A robot's motor cables rise through the middle of its base joint. This standing tube keeps the joint's grease away from them. Heights are from the face of the fixed reducer carrier, z up.

- Below the face: a seat in the base, Ø124 and 4 deep, closed from above by the carrier.
- Carrier bore Ø112, straight from z 4 up, with a 1.5 mm lead-in; sealed with a 107×3 O-ring.
- A sleeve of bore Ø116 spins round the tube from z 20 to 153.
- A 110×130×12 lip seal in the turning head, z 179 to 191, is lowered over the tube's top. It turns at up to 18 rpm.
- The head's deck lies at z 203. The mouth must stand at least 10 above it and take a rubber boot for a Ø100 bore.
- 1,500 a year.

Everything here is round, and a Ø100 way for the cables is most of the volume, so I turn it from hollow bar, in C45.

A flange of Ø123.84, 4 thick, drops into the base's seat, and the carrier shuts it in; it needs no screws. Up to z 18 the tube is Ø111.6, which leaves 0.2 mm a side in the carrier's bore. The O-ring's groove lies there, at z 8 to 12. Its floor of Ø107.3 leaves 2.35 mm for a 3 mm cord, a squeeze of 22%.

Above that the tube is Ø110 for the lip seal. This also leaves 3 mm all round to the spinning sleeve, and a wall of 5 mm. It ends at z 216, 13 above the deck.

The seal comes down over that end blind, under the weight of the whole head. So the top has a long cone, 2.7 mm a side over 7.5, which leads the lip on.

The model, in FreeCAD:

```python
"""Cable tube."""

import FreeCAD as App
import Part
from FreeCAD import Vector

WIDE_PLAY = 0.16  # off a spigot's diameter, in a large milled register

J1_BORE = 112
TUBE_RING_Z = 10

start, end = -4, 216
flange = (124 - WIDE_PLAY) / 2
spigot = (J1_BORE - 0.4) / 2
tube = 110 / 2
bore = 100 / 2
groove = 107.3 / 2
edge = 1
lead, lead_length = 2.7, 7.5  # cone that leads a seal's lip on

# (radius, z) around the section, with its edges chamfered
contour = [
    (bore + edge, start),
    (flange - edge, start),
    (flange, start + edge),
    (flange, -edge),
    (flange - edge, 0),
    (spigot, 0),
    # a retaining ring's groove
    (spigot, TUBE_RING_Z - 2),
    (groove, TUBE_RING_Z - 2),
    (groove, TUBE_RING_Z + 2),
    (spigot, TUBE_RING_Z + 2),
    (spigot, 18),
    (tube, 18),
    (tube, end - lead_length),
    (tube - lead, end),
    # the bore
    (bore + edge, end),
    (bore, end - edge),
    (bore, start + edge),
]

points = [Vector(r, 0, z) for r, z in contour]
profile = Part.Face(Part.makePolygon(points + points[:1]))
result = profile.revolve(Vector(0, 0, 0), Vector(0, 0, 1), 360)
Part.show(result)
```
